Each wheel of a small classroom robot is driven by its own plastic gearmotor, and this part hangs that gearmotor under the deck. One design must fit all four corners, 20,000 a year. Datum: on the deck's underside, midway between the two deck screws; x along the robot, y outward, z up.

- Deck: M3 screws at x ±7.5, y 0. Blind seats, 3.1 mm across and 1.4 mm deep, at x ±10.5, y −5.5.
- Gearbox: flat upright face at y 8, with a peg 4 mm across and 2 mm high at x 0, z −13. An M3 through bolt sits at z −21.75, at x −9.5 on two corners and +9.5 on the others.
- A two-way plug, 7.5 mm wide, must be held by a 2.5 mm cable tie near y −11.5.
- Wheel load: 3.9 N upward at y 42.5 alone, or 2.3 N there with 1.2 N sideways at floor level, z −48. Stall torque is 0.08 N m.
- The gearbox must keep its direction to the deck within 0.5°, even with loose deck screws.
- Keep above z −33 and outboard of y −21.5. Indoor use.

Two flat faces at right angles call for a bent angle, and 20,000 a year pays for a progressive die. I use 1.5 mm DC01 steel, zinc plated, 30 mm long, with a 24 mm flange and a 26 mm leg.

Two half-sheared nibs, 3 mm across and 0.8 mm high, enter the deck's seats. Their 0.1 mm of play over 21 mm allows 0.3°. A 1 mm sheet would keep only 0.2 mm behind each nib.

The leg has a 4.1 mm hole for the peg and a 3.2 mm bolt hole on each side of it, so the piece has no hand. An upper pair of openings runs out through the bend, which would pull round holes oval.

At those slots 23.6 mm of width remains. The wheel's 137 N mm gives 15 MPa there.

A 3 mm wide bridge is lanced 3.5 mm down from the flange, so the tie passes between it and the deck.

The part in CadQuery (millimetres):

```python
"""Motor clamp. The flange's top lies on z = 0, with the origin between the deck screws."""

import math
import cadquery as cq

AXLE_DROP = 13  # axle below the deck's underside
DECK_HOLE = 3.4
SCREW_PITCH = 15
MOUNT_X = 20.5
MOUNT_PITCH = 17.5
LOCATOR_X = 11
CLAMP_L, CLAMP_LEG, CLAMP_FLANGE, CLAMP_T, CLAMP_BEND_R, CLAMP_R = 30, 26, 24, 1.5, 1.2, 2  # the bend lies along the strip's grain
CLAMP_FACE = 8  # from the row of deck screws to the gearbox
CLAMP_BOLT_X = MOUNT_X - LOCATOR_X
CLAMP_BOLT_HOLE, CLAMP_PEG_HOLE = 3.2, 4.1
NIB_D, NIB_H, NIB_X, NIB_Y = 3, 0.8, 10.5, -5.5  # half-sheared; in the deck's seats they hold the wheel's toe to about 0.3 degrees
BRIDGE_L, BRIDGE_W, BRIDGE_H, BRIDGE_Y = 20, 3, 3.5, -11.5  # lanced, for the plug's tie

inner = CLAMP_FACE - CLAMP_T
bend = CLAMP_BEND_R + CLAMP_T
mitre = CLAMP_T / 2 * math.tan(math.radians(45 / 2))
upper, lower = BRIDGE_L / 2 - mitre, BRIDGE_L / 2 + mitre
ramp = [(upper - BRIDGE_H, -BRIDGE_H), (upper, 0), (lower, 0), (lower, -CLAMP_T), (lower - BRIDGE_H, -CLAMP_T - BRIDGE_H)]

top = cq.Workplane("XY")
face = cq.Workplane("XZ", origin=(0, CLAMP_FACE, 0))

clamp = (
    cq.Workplane("YZ")
    .polyline([(CLAMP_FACE, 0), (CLAMP_FACE - CLAMP_FLANGE, 0), (CLAMP_FACE - CLAMP_FLANGE, -CLAMP_T),
               (inner, -CLAMP_T), (inner, -CLAMP_LEG), (CLAMP_FACE, -CLAMP_LEG)])
    .close()
    .extrude(CLAMP_L / 2, both=True)
    .edges(cq.selectors.NearestToPointSelector((0, inner, -CLAMP_T))).fillet(CLAMP_BEND_R)
    .edges("|X and >Y and >Z").fillet(bend)
    .edges("(|Y and <Z) or (|Z and <Y)").fillet(CLAMP_R)
    .copyWorkplane(top)
    .pushPoints([(-SCREW_PITCH / 2, 0), (SCREW_PITCH / 2, 0)])
    .hole(DECK_HOLE, CLAMP_T)
)

# The TT gearmotor's peg and bolt holes; the upper ones run out through the bend, which would pull round ones oval
upper_bolt = AXLE_DROP - MOUNT_PITCH / 2
lower_bolt = AXLE_DROP + MOUNT_PITCH / 2
clamp = (
    clamp.copyWorkplane(face)
    .pushPoints([(0, -AXLE_DROP)])
    .circle(CLAMP_PEG_HOLE / 2)
    .cutBlind(bend)
    .copyWorkplane(face)
    .pushPoints([(-CLAMP_BOLT_X, -lower_bolt), (CLAMP_BOLT_X, -lower_bolt)])
    .circle(CLAMP_BOLT_HOLE / 2)
    .cutBlind(bend)
    .copyWorkplane(face)
    .pushPoints([(-CLAMP_BOLT_X, 0), (CLAMP_BOLT_X, 0)])
    .slot2D(2 * upper_bolt + CLAMP_BOLT_HOLE, CLAMP_BOLT_HOLE, 90)
    .cutBlind(bend)
    .copyWorkplane(top)
    .pushPoints([(-CLAMP_BOLT_X, CLAMP_FACE - bend), (CLAMP_BOLT_X, CLAMP_FACE - bend)])
    .hole(CLAMP_BOLT_HOLE, bend)
)

# The bridge, under the opening that it leaves
clamp = (
    clamp.copyWorkplane(cq.Workplane("XY", origin=(0, BRIDGE_Y, 0)))
    .rect(2 * lower, BRIDGE_W)
    .cutBlind(-CLAMP_T)
)
bridge = (
    cq.Workplane("XZ", origin=(0, BRIDGE_Y, 0))
    .polyline(ramp[::-1] + [(-x, z) for x, z in ramp])
    .close()
    .extrude(BRIDGE_W / 2, both=True)
)
clamp = clamp.union(bridge)

# Nibs, each over the pit that its punch leaves
nibs = [(-NIB_X, NIB_Y), (NIB_X, NIB_Y)]
clamp = (
    clamp.copyWorkplane(top)
    .pushPoints(nibs)
    .circle(NIB_D / 2)
    .extrude(NIB_H)
    .copyWorkplane(cq.Workplane("XY", origin=(0, 0, -CLAMP_T)))
    .pushPoints(nibs)
    .circle(NIB_D / 2)
    .cutBlind(NIB_H)
)

result = clamp
```
